Disinfectant mist rises through a mast on a robot and must be split into four level directions. This part caps the mast and holds the four outlet arms. Heights are from its lower rim.

- Below: a rubber ring on the mast, 79.8 outside, enters by 7.5 and grips over the first 6. Its flange, 87 across, lies under the rim.
- Sides: four rubber sockets at 90 degrees, each 30.3 wide and 18.3 high with 2 mm corners. They are centred at 17.5 and reach from radius 36 to 51. Each holds an arm of about 25 g.
- Everything pulls apart by hand for washing.
- Constant wet mist; drips must run back into the mast.
- Yearly need: 800.

A plain cup, open downward, does this with one moulding. PP suits constant contact with disinfectant, and the load is only four 25 g arms.

The cup is 86 across at its rim, nearly flush with the rubber ring's flange, and 36 high. Its bore is 79 at the rim, so it squeezes the 79.8 ring by 0.4 on each side: tight enough to hold, loose enough for a hand.

Each port is about 0.3 smaller than its socket on every side where it passes the wall, so the rubber seals without adhesive. The ports start about 8.6 above the rim, clear of the ring's 7.5, and end 6 below the roof.

The wall is about 3.5 thick, with draft toward the open rim. Drops on the inside run down to the mast. A slide in the mould forms each port, which widens outward by 1 degree so that the slide can leave. The top edge is rounded to 2.5.

The part in OpenSCAD (millimetres):

```openscad
// Nozzle hub.

$fn = 240;

DRAFT = 0.6;  // degrees, on the deep walls of mouldings
TAPER = tan(DRAFT);
HUB_R = 43;
HUB_Z = [1258, 1294];
HUB_WALL = 3.5;
NOZZLE_Z = 1275.5;
SOCKET = [30, 18];

high = HUB_Z[1] - HUB_Z[0];
top_r = HUB_R - 0.4;
top_fillet = 2.5;
port_corner = 2;
port_depth = 30;

// The drafted outer body, with its top edge rounded.
module body() {
    arc_r = top_r + top_fillet * (TAPER - 1 / cos(DRAFT));
    steps = 32;
    rotate_extrude()
        polygon([
            [0, 0],
            [top_r + high * TAPER, 0],
            for (i = [0:steps])
                let (a = DRAFT + (90 - DRAFT) * i / steps)
                    [arc_r + top_fillet * cos(a), high - top_fillet + top_fillet * sin(a)],
            [0, high]
        ]);
}

// The drafted core; it runs out through the open bottom.
module core() {
    core_r = HUB_R - HUB_WALL - 0.35;
    translate([0, 0, -HUB_WALL])
        cylinder(h = high, r1 = core_r + high * TAPER, r2 = core_r);
}

// The opening for one nozzle socket; it widens outward.
module hub_port(angle) {
    x = (SOCKET[0] - 0.6) / 2 - port_corner;
    y = (SOCKET[1] - 0.6) / 2 - port_corner;
    rotate([0, 0, angle])
        translate([0, -(HUB_R - 10), NOZZLE_Z - HUB_Z[0]])
            rotate([90, 0, 0])
                hull()
                    for (i = [-1, 1], j = [-1, 1])
                        translate([i * x, j * y, 0])
                            cylinder(h = port_depth, r1 = port_corner,
                                     r2 = port_corner + port_depth * tan(1));
}

difference() {
    body();
    core();
    for (angle = [0:90:270])
        hub_port(angle);
}
```
